In a spring-applied holding brake this disc links the shaft to the standing parts. It must hold 8.3 N m, and may see 13 N m before it slips.

- It slides on a steel hub with 20 involute teeth, module 1.5, 20° pressure angle, 33 mm over the tips. The hub's chamfered rear end, 32 mm across, stands 2 mm out behind the disc.
- It lies between two flat steel faces, 108 mm across with bores of 38 and 36 mm. They are 3.25 mm apart when released, of which 0.25 mm must be running gap.
- Springs press the faces together with 460 N.
- Three 8 mm spacers on a 97 mm circle stand round it.
- The hub is already on the shaft when the closed brake is pushed over it, front face first and out of sight.
- Rock on the hub: below 0.5°.
- Dry, hot surroundings, up to 3,000 rpm when released; 20,000 a year.

A whole disc of phenolic friction compound, pressed with its teeth, needs no carrier plate and no bonding. Both sides are then faced to 3 mm, because that thickness sets the running gap.

Only an outer band rubs, from 71 to 87 mm. Its mean radius of 39.5 mm gives 2 × 0.35 × 460 × 0.0395 = 12.7 N m, and 8.3 N m is still held at a friction of 0.23. The band bears 460 / 1,985 = 0.23 MPa. Inside it each face is relieved by 0.3 mm. The 87 mm edge passes the spacers by 1 mm.

The teeth have 0.08 mm of play on the 15 mm pitch radius, so the disc slides freely and rocks 0.3°. At 13 N m each of the 20 teeth takes 43 N, about 8 MPa in shear if they share evenly. The 45° chamfer on the front of the teeth can't find the hub unaided: it opens to 30 mm, the hub's end is 32 mm across, and the loose disc can lie 2.1 mm off centre between the spacers. So the brake is closed and fitted with a mandrel in the disc, toothed like the hub. The disc is laid over the mandrel's coned end in plain sight, and the chamfer finds that. For fitting, the mandrel slips over the shaft's end, which centres it, and stands against the hub, with a hollow for the hub's circlip. The brake is powered, so that the disc is free, and mandrel and disc are turned together under a light push until the disc slides across onto the hub. The mandrel then comes out through the rear face's 36 mm bore.

The model, in CadQuery:

```python
"""Friction disc."""

import math
import cadquery as cq

DISC_T = 3
DISC_D, DISC_BAND_D, DISC_RELIEF, DISC_STOCK = 87, 71, 0.3, 0.2
MODULE, HUB_TEETH, PRESSURE_ANGLE, TOOTH_PLAY = 1.5, 20, 20, 0.08


def polar(r, angle):
    return r * math.cos(math.radians(angle)), r * math.sin(math.radians(angle))


def slope(length, angle):
    return length * math.tan(math.radians(angle))


def involute_teeth(root, tip, thickness):
    """The hub's teeth between two radii, so thick on the pitch circle; a tooth lies on +x."""
    pitch_r = MODULE * HUB_TEETH / 2
    base = pitch_r * math.cos(math.radians(PRESSURE_ANGLE))

    def unrolled(r):
        angle = math.acos(base / r)
        return math.tan(angle) - angle

    radii = [root + (tip - root) * k / 4 for k in range(5)]
    halves = [math.degrees(thickness / 2 / pitch_r + unrolled(pitch_r) - unrolled(r)) for r in radii]
    step = 360 / HUB_TEETH
    teeth = cq.Workplane("XY").moveTo(*polar(root, -halves[0]))
    for k in range(HUB_TEETH):
        at = step * k
        rising = [polar(r, at - h) for r, h in zip(radii, halves)]
        falling = [polar(r, at + h) for r, h in zip(radii, halves)][::-1]
        teeth = (
            teeth.spline(rising[1:], includeCurrent=True)
            .threePointArc(polar(tip, at), falling[0])
            .spline(falling[1:], includeCurrent=True)
            .threePointArc(polar(root, at + step / 2), polar(root, at + step - halves[0]))
        )
    return teeth.close()


HUB_TIP_D = MODULE * (HUB_TEETH + 2)
PITCH_R = HUB_TIP_D / 2 - MODULE

profile = [
    (0, DISC_T / 2),
    # The chamfer on the front of the disc's teeth, which opens to the pitch circle
    (PITCH_R + DISC_RELIEF - DISC_T / 2, DISC_T / 2),
    (PITCH_R, DISC_RELIEF),
    # Only the outer band rubs
    (DISC_BAND_D / 2 - DISC_RELIEF, DISC_RELIEF),
    (DISC_BAND_D / 2, 0),
    (DISC_D / 2 - slope(DISC_STOCK, 1), 0),
    (DISC_D / 2 - slope(DISC_STOCK + DISC_T, 1), DISC_T),
    (DISC_BAND_D / 2, DISC_T),
    (DISC_BAND_D / 2 - DISC_RELIEF, DISC_T - DISC_RELIEF),
    (0, DISC_T - DISC_RELIEF),
]

teeth = involute_teeth(
    HUB_TIP_D / 2 - 1.55 * MODULE, HUB_TIP_D / 2 + 0.3, math.pi * MODULE / 2 + TOOTH_PLAY
).extrude(DISC_T)

result = (
    cq.Workplane("XZ")
    .polyline(profile)
    .close()
    .revolve(360, (0, 0, 0), (0, 1, 0))
    .cut(teeth)
)
```
